The carriage of a 700 mm ball screw axis needs its top: 300 a year. It carries 100 kg and passes on a push of 2,700 N, 8.1 kN at the motor's peak.

Datum is the middle of its underside, x along the travel.

- Four guide blocks, 34 wide, centred at x ±74, y ±80. Each has M4 threads on 26 x 26, only 6 deep. The blocks at +y are the master side and must end up in line; the others find their own place.
- The ball nut's housing, in the middle: M6 threads on 20 x 52. A 6 mm key, 40 long, lies across the travel, stands 2.5 out of the housing and carries the thrust. The housing must be able to shift 0.3 in y before it is tightened.
- The customer's tooling on top: M6 threads at x 0 and ±96, y ±92.5, and at x ±60, y ±50.

The top may be at most 31 above the blocks, and the width 250.

Tooling holes 192 x 185 mm apart lead to a plate of 220 x 220 mm. It is milled from 6061-T6, 20 mm thick. The M6 tooling threads are 12 mm deep and their drill points end at about 16.5 mm, so they stay blind and no chips fall onto the guides.

To put the master blocks in line, the underside has a strip, 190 mm long and 2 mm high, against their inner sides. The fitter pushes the plate against them and tightens. The other blocks settle within the 4.5 mm clearance holes.

Block screws are sunk 5 mm, so an M4 x 20 goes 5 mm into the 6 mm thread. The heads of all screws lie below the payload face.

The keyway runs across the travel, 6.03 mm wide for a close fit under thrust. It is 42 mm long, and with the 6.6 mm screw holes the housing can shift its 0.3 mm.

The model, in build123d:

```python
"""Long plate."""

from collections import namedtuple
from math import radians, tan
from build123d import *

M2, M4, M5, M6, M15 = 2, 4, 5, 6, 15
PITCH = {M2: 0.4, M4: 0.7, M5: 0.8, M6: 1, M15: 1}
CLEARANCE = {M4: 4.5, M5: 5.5, M6: 6.6}
COUNTERBORE = {M4: 8, M5: 9.5, M6: 11}
DRILL_POINT = 118
MOUTH = 0.3  # chamfer of tapped and reamed holes
LEAD_IN = 0.5  # chamfer of bores and outer edges
Keyway = namedtuple("Keyway", "length width depth")
PLATE_KEYWAY = Keyway(42, 6.03, 2.8)
RAIL_Y = 80
BLOCK_W = 34
BLOCK_HOLES = 26
PLATE_L, PLATE_W, PLATE_T = 220, 220, 20
BLOCK_X = 74
BLOCK_SCREW_SINK = 5
HOUSING_SCREWS = (20, 52)
HOUSING_SCREW_SINK = 7
PAYLOAD_OUTER, PAYLOAD_INNER, PAYLOAD_TAP_DEPTH = (192, 185), (120, 100), 12  # M6
STRIP_L, STRIP_W, STRIP_H = 190, 6, 2  # datum for the master rail's blocks
STRIP_Y = RAIL_Y - BLOCK_W / 2 - STRIP_W / 2
Module = namedtuple("Module", "name stroke place carriage_x nut_shift feet nipples_out")
LONG = Module("Long", 700, Pos(-53, 265) * Rot(Z=-1), 443, 0, tuple(range(45, 946, 100)), True)
LOW = (Align.CENTER, Align.CENTER, Align.MIN)
HIGH = (Align.CENTER, Align.CENTER, Align.MAX)


def corners(a, b):
    return [(i * a / 2, j * b / 2) for i in (-1, 1) for j in (-1, 1)]


BLOCKS = corners(2 * BLOCK_X, 2 * RAIL_Y)
BLOCK_SCREWS = [(x + u, y + v) for x, y in BLOCKS for u, v in corners(BLOCK_HOLES, BLOCK_HOLES)]
PAYLOAD_HOLES = [(i * PAYLOAD_OUTER[0] / 2, j * PAYLOAD_OUTER[1] / 2) for j in (-1, 1) for i in (-1, 0, 1)] + corners(*PAYLOAD_INNER)


def housing_screws(m):
    return [(m.nut_shift + x, y) for x, y in corners(*HOUSING_SCREWS)]


def point_length(d):
    return d / 2 / tan(radians(DRILL_POINT / 2))


def drill_depth(size, tap_depth):
    return tap_depth + 3 * PITCH[size]


def turned(*profile):
    """A solid of revolution about z from (radius, z) corners."""
    with BuildPart(mode=Mode.PRIVATE) as solid:
        with BuildSketch(Plane.XZ):
            Polygon(*profile, align=None)
        revolve(axis=Axis.Z)
    return solid.part


def blind_hole(d, depth, pilot, pilot_depth):
    """A tapped or reamed hole with its chamfer, and the drilled hole and point below it."""
    return turned((0, 0), (0, -pilot_depth - point_length(pilot)), (pilot / 2, -pilot_depth), (pilot / 2, -depth),
                  (d / 2, -depth), (d / 2, -MOUTH), (d / 2 + MOUTH, 0))


def tapped_hole(size, depth, drilled=None):
    return blind_hole(size, depth, size - PITCH[size], drilled or drill_depth(size, depth))


def keyway(size):
    with BuildPart(mode=Mode.PRIVATE) as slot:
        with BuildSketch():
            SlotOverall(size.length, size.width, rotation=90)
        extrude(amount=-size.depth)
    return slot.part


def stepped_bore(*steps):
    """Bores in line, as (diameter, depth, chamfer) from the widest on."""
    profile, top = [(0, 0)], 0
    for d, depth, lead_in in steps:
        profile += [(d / 2 + lead_in, -top)] * bool(lead_in) + [(d / 2, -top - lead_in), (d / 2, -depth)]
        top = depth
    return turned(*profile[::-1], (0, -top))


def screw_hole(size, sink, depth):
    return stepped_bore((COUNTERBORE[size], sink, MOUTH), (CLEARANCE[size], depth, 0))


def cut_holes(hole, plane, spots=((0, 0),)):
    with Locations(*[Location(plane) * Pos(*spot) for spot in spots]):
        add(hole, mode=Mode.SUBTRACT)


def top_at(z):
    return Plane.XY.offset(z)


def underside_at(z):
    """Holes go upward from here; y is mirrored, which the symmetric patterns don't mind."""
    return Plane((0, 0, z), x_dir=(1, 0, 0), z_dir=(0, 0, -1))


m = LONG

with BuildPart() as plate:
    Box(PLATE_L, PLATE_W, PLATE_T, align=LOW)
    chamfer(plate.edges().group_by(Axis.Z)[-1], LEAD_IN)
    with Locations((0, STRIP_Y)):
        Box(STRIP_L, STRIP_W, STRIP_H, align=HIGH)
    cut_holes(screw_hole(M4, BLOCK_SCREW_SINK, PLATE_T), top_at(PLATE_T), BLOCK_SCREWS)
    cut_holes(screw_hole(M6, HOUSING_SCREW_SINK, PLATE_T), top_at(PLATE_T), housing_screws(m))
    cut_holes(tapped_hole(M6, PAYLOAD_TAP_DEPTH), top_at(PLATE_T), PAYLOAD_HOLES)
    cut_holes(keyway(PLATE_KEYWAY), underside_at(0), [(m.nut_shift, 0)])

result = plate.part
```
